- Two of these, one on each side, fix a pair of thruster arms to a vertical strut on an underwater vehicle. The height must be adjustable at assembly.
- Datum: the strut's middle plane and the middle of its chord, x forward.
- Strut: 100 chord, 25 thick from x = 50 to -5, then tapering to 8 at x = -50. It must not be drilled here.
- Arm: 6061 plate, 12 thick, 75 wide at its root, which begins 22 from the middle plane. A tenon from x = -30 to 15 reaches 8 further in.
- Load on each arm: 100 N fore or aft, 275 out and 61 above the plate's middle, and a thruster of about 6 kg.
- A transponder's front lies at x = -114.
- Salt water.
- Four a year.

Since the strut may not be drilled here and the height must adjust, I clamp it between two identical halves. Each is milled from 6061 in two set-ups, so the arm can be welded in, and is anodised after that.

The block is 156 x 90 and 22 deep from the middle plane. A channel 100.4 wide takes the strut and bears on its 55 mm of parallel flank. The block starts 0.3 from the middle plane, which leaves a 0.6 gap between the halves for the bolts to draw on. Four 9 holes at (±64, ±32) take M8 bolts outside the chord. Aft of x = -5 the strut tapers and nothing backs the wall, which alone would bend until the halves met at under 1 kN a bolt. The arm, welded across it from x = -45 to 30, is the rib that keeps it straight. From the arm's end to the aft bolts it is 19, so these get only 2.5 kN each: 2 x 2.5 x 19 = 95 N m bends the wall with 70 MPa, where welded 6061 yields at about 110. The front bolts get 5 kN each, which puts the whole pull of 15 kN at x = 64 x (10 - 5) / 15 = 21, the middle of the flank. Tightened alone, the front pair would tip the halves on the strut's front corner and close the gap there, so all four are drawn up by turns, and a feeler must find the gap open at both ends. At a friction of 0.15 the clamp holds 2 x 0.15 x 15 = 4.5 kN against sliding, where two thrusters weigh 120 N.

The wall over the strut is 9.5. A slot through it takes the arm's tenon, which ends 1.5 short of the strut and sets the arm square for welding. The thrust reaches the root as 100 x 253 = 25 N m in the plate's strong direction, and the 90 height resists the twist of 100 x 61 = 6 N m.

The part in FreeCAD (millimetres):

```python
"""Arm root. Half of the clamp on the aft strut; z runs outward from the strut's middle plane."""

import FreeCAD as App
import Part
from FreeCAD import Vector

CHORD = 100
STRUT_T = 25
ARM_T = 12
TENON = (-30, 15)
ROOT_L, ROOT_H, ROOT_T, ROOT_GAP, ROOT_BOLTS = 156, 90, 22, 0.6, (128, 64)


def grid(w, h):
    return [(i * w / 2, j * h / 2) for i in (-1, 1) for j in (-1, 1)]


def tenon_slot():
    r = (ARM_T + 0.4) / 2
    x0, x1 = TENON[0] - 0.2, TENON[1] + 0.2
    return Part.Face(Part.Wire([
        Part.LineSegment(Vector(x0, -r, 0), Vector(x1, -r, 0)).toShape(),
        Part.Arc(Vector(x1, -r, 0), Vector(x1 + r, 0, 0), Vector(x1, r, 0)).toShape(),
        Part.LineSegment(Vector(x1, r, 0), Vector(x0, r, 0)).toShape(),
        Part.Arc(Vector(x0, r, 0), Vector(x0 - r, 0, 0), Vector(x0, -r, 0)).toShape(),
    ]))


root = Part.makeBox(ROOT_L, ROOT_H, ROOT_T - ROOT_GAP / 2, Vector(-ROOT_L / 2, -ROOT_H / 2, ROOT_GAP / 2))
root = root.makeFillet(5, [e for e in root.Edges if e.BoundBox.ZLength > 1])
root = root.cut(tenon_slot().extrude(Vector(0, 0, ROOT_T + 1)))
for x, y in grid(*ROOT_BOLTS):
    root = root.cut(Part.makeCylinder(4.5, ROOT_T + 1, Vector(x, y, 0)))
strut = Part.makeBox(CHORD + 0.4, ROOT_H + 2, STRUT_T, Vector(-(CHORD + 0.4) / 2, -ROOT_H / 2 - 1, -STRUT_T / 2))
root = root.cut(strut)

result = root
Part.show(result)
```
